A robot's track belt needs support where it runs along the lower edge of a side plate. The plate is 4 mm thick; measured from the middle of its axis line, its straight edge lies 56.5 mm down and extends 204 mm each way. Five M4 clearance holes, countersunk on the far side, lie 49 mm down at 60 mm pitch. The belt's fabric-faced inside runs 62.7 mm down and curves up at that radius round axes 180 mm either side, one of which can slide 2 mm inward. Beside the plate, gear cases begin 143 mm from the middle, and cross members end 52 mm down. These are 8 mm thick and stand 38 mm to one side of the middle and 26 and 90 mm to the other; a motor bracket as thick, 112 mm from the middle, ends 40 mm down. On inner plates, M6 clinch nuts 11 mm across stand 46.5 mm down, 49 and 101 mm either side of the middle. On outer plates, the belt's teeth and the pulleys come within 11 mm of the plate's inward face. A stone under the belt may press with 380 N at one spot while the belt slides at 0.54 m/s amid grit. The support must fit plates of either hand, eight places a year.

The fabric slides on this rail whenever the ground presses the belt up, so I mill it from acetal, which runs dry against it.

A strip 4 mm wide fills the space under the plate's edge down to 62.5 mm, 0.2 mm short of the belt. Load passes straight up into the plate: 380 N over 10 mm of strip is 9.5 MPa. The strip is 400 mm long. Its ends curve at 62.5 mm radius about centres 178 mm out, so they stay inside the belt when the axis slides in.

A body 10 mm wide beside the plate broadens the support to 14 mm. It is 280 mm long, which stops short of the gear cases, and its top at 53 mm down passes under the cross members. Its width leaves 1 mm to the belt's teeth. Five lugs rise from it clear of the cross members to take the M4 screws; they are 10 mm wide and pass the nearest clinch nuts by 0.5 mm. Their tops, 42 mm down, leave 2 mm under the motor bracket. The rail is symmetrical end for end, so one shape fits both hands.

Where a stone lifts the belt just beyond the body's two ends, a square lower edge would scrape the fabric, so I round both of these edges to 4 mm radius. The upright corners beside the belt's teeth are cut back by 3 mm. A radius of 3 mm would leave the foot of each cut touching the belt's path; 4 mm lifts it by at least 0.1 mm.

The part in build123d (millimetres):

```python
"""Guide rail."""

from build123d import *

WHEELBASE = 360
PLATE = 4
SIDE_PLATE_BOTTOM = -56.5
RAIL_XS, RAIL_SCREW_Y = [60 * k for k in range(-2, 3)], -49
RAIL_R, RAIL_LENGTH = 62.5, 400
RAIL_WIDTH, RAIL_BODY_LENGTH, RAIL_BODY_TOP, RAIL_LUG, RAIL_LUG_TOP, RAIL_LEAD_IN, RAIL_END_R = 10, 280, -53, 10, -42, 3, 4
SLIDE_TRAVEL = 4
RAIL_HOLES = [(x, RAIL_SCREW_Y) for x in RAIL_XS]


def rail_outlines():
    """The strip under the plate's edge, the body beside it, and the lugs that take the screws."""
    with BuildSketch() as strip:
        SlotCenterToCenter(WHEELBASE - SLIDE_TRAVEL, 2 * RAIL_R)
        with Locations((0, SIDE_PLATE_BOTTOM)):
            Rectangle(RAIL_LENGTH, RAIL_R, align=(Align.CENTER, Align.MAX), mode=Mode.INTERSECT)
    with BuildSketch() as body:
        with Locations((0, -RAIL_R)):
            Rectangle(RAIL_BODY_LENGTH, RAIL_R + RAIL_BODY_TOP, align=(Align.CENTER, Align.MIN))
        with Locations(*[(x, -RAIL_R) for x in RAIL_XS]):
            Rectangle(RAIL_LUG, RAIL_R + RAIL_LUG_TOP, align=(Align.CENTER, Align.MIN))
        fillet([v for v in body.vertices() if v.Y > 1 - RAIL_R and abs(v.X) < RAIL_BODY_LENGTH / 2 - 1], 3.2)
        fillet([v for v in body.vertices() if v.Y < 1 - RAIL_R and abs(v.X) > RAIL_BODY_LENGTH / 2 - 1], RAIL_END_R)  # the belt slides over these
    return strip.sketch, body.sketch


strip, body = rail_outlines()
with BuildPart() as rail:
    extrude(strip, amount=PLATE)
    extrude(body, amount=-RAIL_WIDTH)
    with BuildSketch(Plane.XZ):  # cuts the upright corners beside the belt's teeth; a chamfer would run on along the rounded lower edge
        with Locations(*[(side * (RAIL_BODY_LENGTH / 2 + 1), -RAIL_WIDTH - 1) for side in (-1, 1)]):
            RegularPolygon(RAIL_LEAD_IN + 2, 4)
    extrude(amount=2 * RAIL_R, mode=Mode.SUBTRACT)
    with Locations(*RAIL_HOLES):
        Hole(4 / 2)

result = rail.part
```
